This gear turns the input sleeve of the reducer that rolls a robot's forearm. Distances start at the sleeve's shoulder.

- Sleeve: 60 mm diameter. A key 12 mm wide stands 3 mm proud, from 1 to 21 mm. A circlip's groove begins at 22 mm.
- Mating gear: module 2, 46 teeth, 20° pressure angle, 109 mm away, with its teeth from 8 to 22 mm.
- A fixed plate with a 90 mm opening surrounds the sleeve up to 4 mm.
- Torque: 40 N m at peak. Speed: about 1,190 rpm, dipping in gear oil.
- The sleeve can't be backed up against a press, so the gear must go on without force. It must not fret on its key, and must come off for service.
- Quantity: 150 a year.

At 109 mm from a 46-tooth gear of module 2, this one has 63 teeth. They carry 40 / 0.063 = 635 N over a 14 mm face. The blank is turned from 16MnCr5, hobbed and case-hardened, and its bore is ground.

The bore is 0.015 mm smaller than the sleeve, so that the gear grips and the key does not fret. Warmed by 100 K, it grows by about 0.07 mm and slides on with 0.05 mm of play. No press is needed.

A hub 8 mm long fills the space back to the shoulder, and the circlip then holds the gear endwise. At 82 mm across, the hub passes through the plate's opening. It also lets the key bear over its full 20 mm: 1,333 N / (3 x 20) = 22 N/mm².

Two M8 threads on a 98 mm circle take a puller.

The part in build123d (millimetres):

```python
"""Roll wheel. Its teeth begin at z = 0; the sleeve's shoulder is at z = -8, and z points away from it."""

import math
from typing import NamedTuple
from build123d import *

GEAR_PRESS = {15: 0.01, 20: 0.012, 24: 0.015, 30: 0.02, 32: 0.02, 60: 0.015}  # of a keyed gear, by its shaft; the 60 is a thin sleeve
BACKLASH = 0.15  # off each gear's teeth
PITCH = {3: 0.5, 4: 0.7, 5: 0.8, 6: 1, 8: 1.25, 10: 1.5, 12: 1.75, 14: 2, 16: 2, 20: 2.5}
TAP_DRILL = {3: 2.5, 4: 3.3, 5: 4.2, 6: 5, 8: 6.8, 10: 8.5, 12: 10.2, 14: 12, 16: 14, 20: 17.5}
DRILL_POINT = 0.3  # of the diameter
FACING = {"+X": ((0, 1, 0), (1, 0, 0)), "-X": ((0, 1, 0), (-1, 0, 0)), "+Y": ((1, 0, 0), (0, 1, 0)),
          "-Y": ((1, 0, 0), (0, -1, 0)), "+Z": ((1, 0, 0), (0, 0, 1)), "-Z": ((1, 0, 0), (0, 0, -1))}


def spot(x, y, z, out="+Z"):
    """A place whose z points out of the face that it lies on."""
    return Plane((x, y, z), *FACING[out]).location


def polar(radius, angle):
    return radius * math.cos(math.radians(angle)), radius * math.sin(math.radians(angle))


def ring(centre, pcd, count, start=0):
    return [centre * Pos(*polar(pcd / 2, start + 360 * k / count)) for k in range(count)]


class Holes(NamedTuple):
    """A set of like holes, each drilled down its place's z."""
    places: list
    d: float
    depth: float
    kind: str = "drilled"
    sunk_d: float = 0
    sunk: float = 0
    fine: float = 0
    countersink: float = 0

    @property
    def pitch(self):
        return self.fine or PITCH[self.d]

    @property
    def drill_d(self):
        tap_drill = self.d - self.fine if self.fine else TAP_DRILL.get(self.d)
        return {"drilled": self.d, "tapped": tap_drill, "reamed": self.d - 0.5 if self.d > 13 else self.d - 0.2}[self.kind]

    @property
    def drill_depth(self):
        return self.depth + (2 * self.pitch if self.kind == "tapped" else 0)

    @property
    def heads(self):
        """Where the screws' heads bear."""
        return [place * Pos(0, 0, -self.sunk) for place in self.places]


def tapped(places, size, depth):
    return Holes(places, size, depth, "tapped")


def revolved(profile, axis=Axis.Z):
    """The profile (radius, z) turned about z; about x, it is (x, radius)."""
    with BuildPart() as body:
        with BuildSketch(Plane.XZ):
            Polygon(*profile, align=None)
        revolve(axis=axis)
    return body.part


def broken(profile, size=0.5):
    """A turned profile with its square outside corners chamfered."""
    corners = [Vector(*p) for p in profile]
    sense = sum(a.cross(b).Z for a, b in zip(corners, corners[1:] + corners[:1]))
    out = []
    for before, here, after in zip(corners[-1:] + corners, corners, corners[1:] + corners[:1]):
        a, b = here - before, after - here
        square = abs(a.dot(b)) < 1e-6 and a.cross(b).Z * sense > 0 and here.X > 0 and min(a.length, b.length) > 2.4 * size
        out += [here - a.normalized() * size, here + b.normalized() * size] if square else [here]
    return [(p.X, p.Y) for p in out]


def drill(*sets):
    for holes in sets:
        r, core, end = holes.d / 2, holes.drill_d / 2, -holes.drill_depth
        mouth = [(holes.sunk_d / 2, 0), (holes.sunk_d / 2, -holes.sunk), (r, -holes.sunk)] if holes.sunk else [(r, 0)]
        if holes.countersink:
            mouth = [(holes.countersink / 2, 0), (r, r - holes.countersink / 2)]
        foot = [(core, z) for z in sorted({-holes.depth, end}, reverse=True)] if core < r else []
        tool = revolved([(0, 0), *mouth, (r, -holes.depth), *foot, (0, end - DRILL_POINT * holes.drill_d)])
        add([place * tool for place in holes.places], mode=Mode.SUBTRACT)


def upright(plan, z0, z1):
    return Solid.extrude(Pos(0, 0, z0) * plan, (0, 0, z1 - z0))


class Key(NamedTuple):
    """DIN 6885: form A has round ends; form B has square ones, and bears over its whole length."""
    width: float
    height: float
    length: float
    in_shaft: float
    in_hub: float
    form: str = "A"

    def flanks(self, z):
        """From where to where it bears, with its middle at z."""
        half = (self.length - self.width * (self.form == "A")) / 2
        return z - half, z + half


KEY = {15: Key(5, 5, 18, 3, 2.3, "B"), 20: Key(6, 6, 18, 3.5, 2.8, "B"), 24: Key(8, 7, 32, 4, 3.3), 30: Key(8, 7, 20, 4, 3.3), 32: Key(10, 8, 40, 5, 3.3),
       60: Key(12, 8, 20, 5, 3.3, "B"), 40: Key(7, 4, 0, 3.5, 0)}  # the last is the slot for a tab washer DIN 5406


def gear_bore(shaft):
    """The radius of a keyed gear's bore."""
    return (shaft - GEAR_PRESS[shaft]) / 2


def keyway(shaft, z0, z1):
    """Cuts a hub's keyway."""
    with Locations((0, 0, z0)):
        Box(shaft / 2 + KEY[shaft].in_hub, KEY[shaft].width, z1 - z0, align=(Align.MIN, Align.CENTER, Align.MIN), mode=Mode.SUBTRACT)


def half_tooth(module, teeth, radius):
    """Half the angle that an involute tooth of 20 degrees spans at a radius."""
    pitch, pressure = module * teeth / 2, math.radians(20)
    involute = lambda a: math.tan(a) - a
    here = math.acos(min(1, pitch * math.cos(pressure) / radius))
    return math.degrees((math.pi * module / 2 - BACKLASH) / (2 * pitch) + involute(pressure) - involute(here))


def spur(module, teeth):
    """A spur gear's outline, with a tooth on +x."""
    tip, root = module * (teeth / 2 + 1), module * (teeth / 2 - 1.25)
    foot = max(root, module * teeth / 2 * math.cos(math.radians(20)))
    flank = [(r, half_tooth(module, teeth, r)) for r in (foot, (foot + tip) / 2, tip)]
    edges = []
    for k in range(teeth):
        middle, step = 360 * k / teeth, 360 / teeth
        rising, falling = [polar(r, middle - a) for r, a in flank], [polar(r, middle + a) for r, a in flank[::-1]]
        floor = [polar(root, middle + flank[0][1]), polar(root, middle + step - flank[0][1])]
        gap = [falling[-1], *floor, polar(foot, middle + step - flank[0][1])] if foot > root else floor
        edges += [Edge.make_three_point_arc(*rising), Edge.make_line(rising[-1], falling[0]), Edge.make_three_point_arc(*falling)]
        edges += [Edge.make_line(a, b) for a, b in zip(gap, gap[1:])]
    return Face(Wire(edges))


def cut_teeth(module, teeth, z0, z1):
    """Cuts the gaps between a blank's teeth."""
    gaps = Face(Wire.make_circle(module * (teeth / 2 + 2)), [spur(module, teeth).outer_wire()])
    add(upright(gaps, z0, z1), mode=Mode.SUBTRACT)


class Bearing(NamedTuple):
    bore: float
    outside: float
    width: float

    @property
    def seam(self):
        return self.bore + 0.32 * (self.outside - self.bore)

    @property
    def race(self):
        """The groove in the inner ring."""
        return [(self.seam / 2 - deep * (self.outside - self.bore), along * self.width) for deep, along in ((0, 0.3), (0.05, 0.5), (0, 0.7))]


BEARING_6204 = Bearing(20, 47, 14)
DRIVE_MODULE = 2
WHEEL_TEETH = 63
DRIVE_WIDTH = BEARING_6204.width
WHEEL_TIP = DRIVE_MODULE * (WHEEL_TEETH / 2 + 1)
ROLL_INPUT, ROLL_WHEEL_HUB = 60, 8
ROLL_WHEEL = broken([(gear_bore(ROLL_INPUT), -ROLL_WHEEL_HUB), (41, -ROLL_WHEEL_HUB), (41, 0), (WHEEL_TIP, 0), (WHEEL_TIP, DRIVE_WIDTH), (gear_bore(ROLL_INPUT), DRIVE_WIDTH)])
WHEEL_HOLES = tapped(ring(spot(0, 0, DRIVE_WIDTH), 98, 2, 90), 8, DRIVE_WIDTH + 3)  # for a puller
profile = ROLL_WHEEL
module = DRIVE_MODULE
teeth = WHEEL_TEETH
z0 = 0
z1 = DRIVE_WIDTH
shaft = ROLL_INPUT
holes = [WHEEL_HOLES]

with BuildPart() as part:
    add(revolved(profile))
    cut_teeth(module, teeth, z0, z1)
    keyway(shaft, min(z for _, z in profile), max(z for _, z in profile))
    drill(*holes)

result = part.part
```
